- Closes one end of a clear pressure tube on an underwater robot and carries a cover; used at both ends.
- Datum: the face under the cover; depths run into the tube.
- Tube: 70 mm outside. Its end stands 8 mm behind the datum. From that end the bore is 62.4 mm for 6.8 mm, then tapers to a 61 mm seat that runs from 8.7 to 19 mm.
- Two opposite 3.2 mm holes pierce the tube 4.6 mm from its end.
- Cover: six 2.9 mm holes on a 68 mm circle. Fittings on it reach 24.5 mm radius to 3 mm deep, and 22.2 mm radius to 8 mm.
- An equipment rack is screwed to the inner end with two M2.5 screws at x = ±24.4, y = 8.9.
- Water to 8 m outside; up to 0.3 bar over pressure inside.
- Salt water; 20 a year.

Everything that seals is round, so the flange is turned from 6061-T6 tube, then drilled, tapped and anodised.

An 18 mm spigot carries two O-rings of 2 mm cord. Their grooves leave 1.6 mm to the seat, a squeeze of 20%. Both lie deeper than the tube's holes, and the wider mouth lets them pass those holes uncut. A raised land fills that mouth.

Inside pressure pushes outward with 0.03 x π/4 x 61² = 88 N. Two M3 screws through the tube into the land hold it, 44 N each. Their threads are blind, so they open no leak.

The 74 mm collar rests on the tube's end and takes the cover's six M2.5 threads, outside a face groove for 3.5 mm cord. The mouth is 50 mm wide to clear the fittings. Farther in, the bore narrows to 46 mm, which leaves metal round the rack's threads.

CAD program (build123d, mm):

```python
"""Upper flange."""

import math
from collections import namedtuple
from build123d import *

LEAD_IN = 0.4
Hull = namedtuple("Hull", "z front tube_d tube_l collar_d mouth bore pcd first seal cord rack_r cap_t keep")
UPPER = Hull(190, -140, 70, 240, 74, 50, 46, 68, 0, 54, 3.5, 26, 8, True)
TUBE_WALL = 5
SEAT_CUT = 1
COLLAR_L, SPIGOT_L, SPIGOT_PLAY, MOUTH_L = 8, 18, 0.25, 9
GROOVE_W = 2.7
GROOVE_H = 1.6
GROOVES = (10.4, 14.6)
KEEP_AT = 4.6
KEEP_THREAD = 5
RELIEF = 0.7
RELIEF_L = 6.8
FACE_GROOVE = {2: (2.7, 1.55), 3.5: (4.6, 2.7)}  # width and depth for each cord
RACK_ANGLE, RACK_THREAD = 20, 6
FRONT = Plane.XZ


def polar(r, angle):
    return r * math.cos(math.radians(angle)), r * math.sin(math.radians(angle))


def circle_of(r, count, first=0):
    return [polar(r, first + 360 * k / count) for k in range(count)]


def both(points):
    return [(s * x, y) for x, y in points for s in (1, -1)]


def holes(plane, points, d, depth):
    """Cuts round holes into the part being built, from the plane inward."""
    with BuildSketch(plane) as sketch:
        with Locations(*points):
            Circle(d / 2)
    extrude(sketch.sketch, amount=depth, dir=-plane.z_dir, mode=Mode.SUBTRACT)


def turned(profile, mode=Mode.ADD):
    """Adds a profile of (radius, z), revolved about z, to the part being built."""
    with BuildSketch(FRONT) as sketch:
        Polygon(*profile, align=None)
    revolve(sketch.sketch, Axis.Z, mode=mode)


def seat_of(hull):
    return hull.tube_d - 2 * TUBE_WALL + SEAT_CUT


def hull_bolts(hull):
    return circle_of(hull.pcd / 2, 6, hull.first)


def rack_bolts(hull):
    return both([polar(hull.rack_r, RACK_ANGLE)])


def flange_grooves(hull):
    """Middle, width and root radius of the two seal grooves."""
    return [(-COLLAR_L - at, GROOVE_W, seat_of(hull) / 2 - GROOVE_H) for at in GROOVES]


def spigot_profile(hull):
    """Radius and depth from the collar; where screws keep the flange in, a land for them fills the tube's wider mouth."""
    spigot, land = (seat_of(hull) - SPIGOT_PLAY) / 2, RELIEF_L - 0.2
    root = [(spigot + RELIEF, 0), (spigot + RELIEF, land), (spigot, land + RELIEF)] if hull.keep else [(spigot, 0)]
    return root + [(spigot, SPIGOT_L - 1), (spigot - LEAD_IN, SPIGOT_L)]


hull = UPPER

collar, spigot, end = hull.collar_d / 2, spigot_profile(hull), -COLLAR_L - SPIGOT_L
mouth, bore = hull.mouth / 2, hull.bore / 2
width, depth = FACE_GROOVE[hull.cord]
step = [(bore, bore - mouth - MOUTH_L), (mouth, -MOUTH_L)] if mouth > bore else []
with BuildPart() as part:
    turned([(mouth + LEAD_IN, 0), (collar - LEAD_IN, 0), (collar, -LEAD_IN), (collar, -COLLAR_L), *[(r, -COLLAR_L - z) for r, z in spigot],
            (bore + LEAD_IN, end), (bore, end + LEAD_IN), *step, (mouth, -LEAD_IN)])
    for z, w, root in flange_grooves(hull):
        turned([(root, z - w / 2), (collar, z - w / 2), (collar, z + w / 2), (root, z + w / 2)], Mode.SUBTRACT)
    turned([(hull.seal / 2, 0), (hull.seal / 2, -depth), (hull.seal / 2 + width, -depth), (hull.seal / 2 + width, 0)], Mode.SUBTRACT)
    holes(Plane.XY, hull_bolts(hull), 2.5, COLLAR_L)
    holes(Plane.XY.offset(end + RACK_THREAD), rack_bolts(hull), 2.5, RACK_THREAD)
    holes(Plane.XY.offset(end + RACK_THREAD + 1.5), rack_bolts(hull), 2.05, 1.5)
    if hull.keep:
        for way in (1, -1):
            land = Plane((way * spigot[0][0], 0, -COLLAR_L - KEEP_AT), z_dir=(way, 0, 0))
            holes(land, [(0, 0)], 3, KEEP_THREAD)
            holes(land, [(0, 0)], 2.5, KEEP_THREAD + 1)

result = part.part
```
